- Two of these carry a cable-chain shelf above and behind a moving axis, one at each end of the shelf.
- Datum: the front lower corner of the gusset that it is fixed to.
- The gusset offers a flat side face with two M6 threads, 24 mm behind the datum, at heights of 114 and 156 mm.
- The shelf is a slotted profile, 90 mm wide. Its underside is at 226 mm, and its slots take M6 nuts 53 and 113 mm behind the datum. The screws go in from below.
- Load: 5 kg each, braked at up to 35 m/s² in the fore-and-aft direction.
- Dry side of a damp room.
- Make 40 a year, usable at either end.

The shelf sits further back than its fixing, so the part is an upside-down L: a 30 mm wide leg on the gusset, and an arm that reaches back to 125 mm.

Hard braking is the worst case. 5 × 35 = 175 N at the shelf, some 85 mm above the upper screw, gives 15 N m. On a leg of 12 × 30 that is about 8 MPa. The thickness follows from the screws in the arm instead: a 6.6 mm hole in 12 mm leaves 2.7 mm each side.

The arm is 17 mm deep. The inner corner has a 6 mm radius, which an end mill leaves naturally and which still clears the nearer screw head by 3 mm.

I mill it from 6061 plate in two set-ups and drill the arm in a jig. It is symmetrical through its thickness, so one piece fits both ends.

The part in CadQuery (millimetres):

```python
"""Shelf post."""

import cadquery as cq

CLEAR = {3: 3.4, 4: 4.5, 5: 5.5, 6: 6.6, 8: 9}
RIM_Z = 1000
PAD_T = 12
LEVEL_GAP = 3
LEVEL_T = 20
WIDE = dict(height=104)
WIDE["table"] = WIDE["height"] + 3  # the top of the saddle's wings
X_Z = RIM_Z + PAD_T + LEVEL_GAP + LEVEL_T
BEAM_CELL = 40
SHELF_CELL = 30
PLATE_T = 12
BEAM_Z = X_Z + WIDE["table"] + PLATE_T
BEAM_TOP = BEAM_Z + BEAM_CELL
GUSSET_X, GUSSET_Z = 335, BEAM_TOP + PLATE_T  # its square corner
Y_SHELF_X = 252
Y_SHELF_Z = 1432
SHELF_POST = dict(x=(-39, -9), foot=100, arm=17, reach=-125, screws=(114, 156), corner=6)

SHELF_POST_SCREWS = [Y_SHELF_X - GUSSET_X + k * SHELF_CELL for k in (-1, 1)]

p, top = SHELF_POST, Y_SHELF_Z - GUSSET_Z
left, right = p["x"]
under = top - p["arm"]
plate = (
    cq.Workplane("XZ")
    .polyline([(left, p["foot"]), (right, p["foot"]), (right, top), (p["reach"], top), (p["reach"], under), (left, under)])
    .close()
    .extrude(PLATE_T / 2, both=True)
    .edges(cq.selectors.NearestToPointSelector((left, 0, under)))
    .fillet(p["corner"])
)
plate = (
    plate.faces("<Y")
    .workplane(origin=(0, 0, 0))
    .pushPoints([((left + right) / 2, z) for z in p["screws"]])
    .hole(CLEAR[6])
)
plate = (
    plate.faces(">Z")
    .workplane(origin=(0, 0, 0))
    .pushPoints([(x, 0) for x in SHELF_POST_SCREWS])
    .hole(CLEAR[6], p["arm"])
)

result = plate
```
